- Lowest front cross rail of a small indoor cart. It ties two posts together and takes the thrust of two springs below it.
- Datum: the rail's centre, x along it, z up. The posts' faces stand at x = ±80.
- The frame is 20 x 20 slotted profile with 6.2 mm slots. Corner connectors made for it enter the top slot at both ends; a hammer nut, 5.8 mm along the rail, sits in the front slot at x = 0.
- Springs: vertical, at x = ±15.5 on the centre line, 9.4 mm outside, 18.4 mm long as fitted, 11 N each at rest and 13 N fully pressed.
- They stand on a plate whose top is at z = −16. It rises 6 mm, then lands on the rail's underside with up to 200 N.
- Dry indoor use; 20 a year.

The connectors and nut settle the section: the frame's own 20 x 20 profile in 6063-T6, sawn to 160 mm and anodised. What remains is to house springs longer than the gap beneath.

A fitted spring is 18.4 mm long and the plate lies 6 mm below the rail, so each spring needs a seat 12.4 mm deep. Two round pockets are milled from the underside, 10 mm across, which leaves 0.3 mm round the spring.

That depth ends 2.4 mm above the centre, just past the 4.2 mm core hole, so the hole doesn't split the floor. Some 1.5 mm of metal remains under the upper slot. The side slots narrow the floor to a strip 7.8 mm wide, and the end coil bears on it in two long arcs, enough for 13 N.

The pockets start 10.5 mm from the middle and the nut ends at 2.9 mm, so they don't meet. Elsewhere the two lands beside the lower slot stay whole for the plate to land on.

The model, in build123d:

```python
"""Castor rail."""

from build123d import *

PROFILE = 20
PROFILE_R = 1.5
SLOT = 6.2
LIP = 1.6
SLOT_DEPTH = 6.1
SLOT_ROOM = 12.4
SLOT_WEB = 1  # half a diagonal web, measured along a face
CORE = 4.2
FRAME_W = 200
CROSS_L = FRAME_W - 2 * PROFILE
CASTOR_HOLES = 31
POCKET_D, POCKET_DEPTH = 10, 12.4  # the springs' seats in the rail, just past its core hole
UP = (Align.CENTER, Align.CENTER, Align.MIN)


def profile_section():
    half, floor = PROFILE / 2, PROFILE / 2 - SLOT_DEPTH
    flank = [(half + 1, SLOT / 2), (half - LIP, SLOT / 2), (half - LIP, SLOT_ROOM / 2), (SLOT_ROOM / 2 + SLOT_WEB, SLOT_ROOM / 2), (floor, floor - SLOT_WEB)]
    with BuildSketch() as section:
        RectangleRounded(PROFILE, PROFILE, PROFILE_R)
        with PolarLocations(0, 4):
            Polygon(*flank, *[(x, -y) for x, y in reversed(flank)], align=None, mode=Mode.SUBTRACT)
        Circle(CORE / 2, mode=Mode.SUBTRACT)
    return section.sketch


with BuildPart() as rail:
    extrude(Plane.YZ * profile_section(), CROSS_L / 2, both=True)
    with Locations((0, 0, -PROFILE / 2)), GridLocations(CASTOR_HOLES, 0, 2, 1):
        Cylinder(POCKET_D / 2, POCKET_DEPTH, align=UP, mode=Mode.SUBTRACT)

result = rail.part
```
